- Middle gear of a small toy drive. Two identical ones in a row each reduce the speed 4:1.
- Turns on a fixed 2 mm steel spindle between two thrust faces 6.2 mm apart.
- Driven by an 8-tooth pinion: module 0.5, 20°, profile shift +0.4.
- Drives a 32-tooth wheel of shift −0.2, up to 2.6 mm wide.
- Both centre distances are 10.1 mm. The next 2 mm spindle stands 10.1 mm away, and the large teeth must pass it.
- Speed: up to 2,250 rpm. Worst load: 12 N at the small teeth when a wheel is jammed.
- Closed case, no regular greasing.
- Volume: 400,000 a year.

Ratio and centres lead to 32 teeth with a −0.2 shift for the wheel and 8 teeth with +0.4 for the pinion. The shift matters on so small a pinion: it leaves 0.53 mm of plastic between tooth root and bore, where an unshifted one would leave 0.33. The wheel's tips reach 8.4 mm, so they pass the next spindle by 0.7 mm.

The jammed load of 12 N on 2.6 mm of tooth gives about 12 / (2.6 × 0.5 × 0.3) = 31 MPa. Acetal takes that, and it runs quietly on steel with little grease. The bore is 2.08 mm.

The wheel is 2.1 mm wide and the pinion 3.8 mm, so the gear is 5.9 mm long and floats by 0.3 mm. It is moulded in one piece, so both sets of teeth share one axis. A 0.6 mm recess in the wheel's back takes the stub of the gate, so that it doesn't stand out of the gear's face.

The part in CadQuery (millimetres):

```python
"""Compound gear."""

import math
import cadquery as cq

MODULE = 0.5
PINION_SHIFT = 0.4
WHEEL_SHIFT = -0.2
BACKLASH = 0.1
GEAR_PLAY = 0.08
PINION_TEETH, WHEEL_TEETH = 8, 32
WHEEL_FACE = 2.1
PINION_FACE = 3.8
GEAR_HUB_D = 5
GEAR_RIM_D = 12.4
GEAR_RECESS = 0.6
SHAFT_D = 2


def polar(radius, degrees):
    return radius * math.cos(math.radians(degrees)), radius * math.sin(math.radians(degrees))


def gear_profile(teeth, shift):
    """Involute teeth of 20 degrees; the first points along X."""
    pitch, pressure = MODULE * teeth / 2, math.radians(20)
    base, root, tip = pitch * math.cos(pressure), pitch - MODULE * (1.25 - shift), pitch + MODULE * (1 + shift - 0.1 * (shift > 0))
    thickness = MODULE * (math.pi / 2 + 2 * shift * math.tan(pressure)) - BACKLASH * (shift < 0)

    def half_angle(radius):
        roll = math.acos(min(base / radius, 1))
        return math.degrees(thickness / (2 * pitch) + math.tan(pressure) - pressure - math.tan(roll) + roll)

    step = 360 / teeth
    profile = cq.Workplane("XY").moveTo(*polar(root, -half_angle(root)))
    for tooth in range(teeth):
        rising, falling = ([polar(r, tooth * step + way * half_angle(r)) for r in (root, base, (base + tip) / 2, tip)] for way in (-1, 1))
        profile = (
            profile.lineTo(*rising[1])
            .threePointArc(rising[2], rising[3])
            .lineTo(*falling[3])
            .threePointArc(falling[2], falling[1])
            .lineTo(*falling[0])
            .lineTo(*polar(root, (tooth + 1) * step - half_angle(root)))
        )
    return profile.close()


def bore_for_shaft(length, bore):
    """The bore of a gear or wheel, with its lead-in."""
    return (
        cq.Workplane("XZ")
        .polyline([(0, 0), (bore / 2 + 0.3, 0), (bore / 2, 0.3), (bore / 2, length), (0, length)])
        .close()
        .revolve(360, (0, 0, 0), (0, 1, 0))
    )


def gear_recess():
    """The web between hub and rim is sunk on the back of a wheel, so that the gate's stub stays under the face."""
    return cq.Workplane("XY").circle(GEAR_RIM_D / 2).circle(GEAR_HUB_D / 2).extrude(GEAR_RECESS)


result = (
    gear_profile(WHEEL_TEETH, WHEEL_SHIFT)
    .extrude(WHEEL_FACE)
    .union(gear_profile(PINION_TEETH, PINION_SHIFT).extrude(WHEEL_FACE + PINION_FACE))
    .cut(gear_recess())
    .cut(bore_for_shaft(WHEEL_FACE + PINION_FACE, SHAFT_D + GEAR_PLAY))
)
```
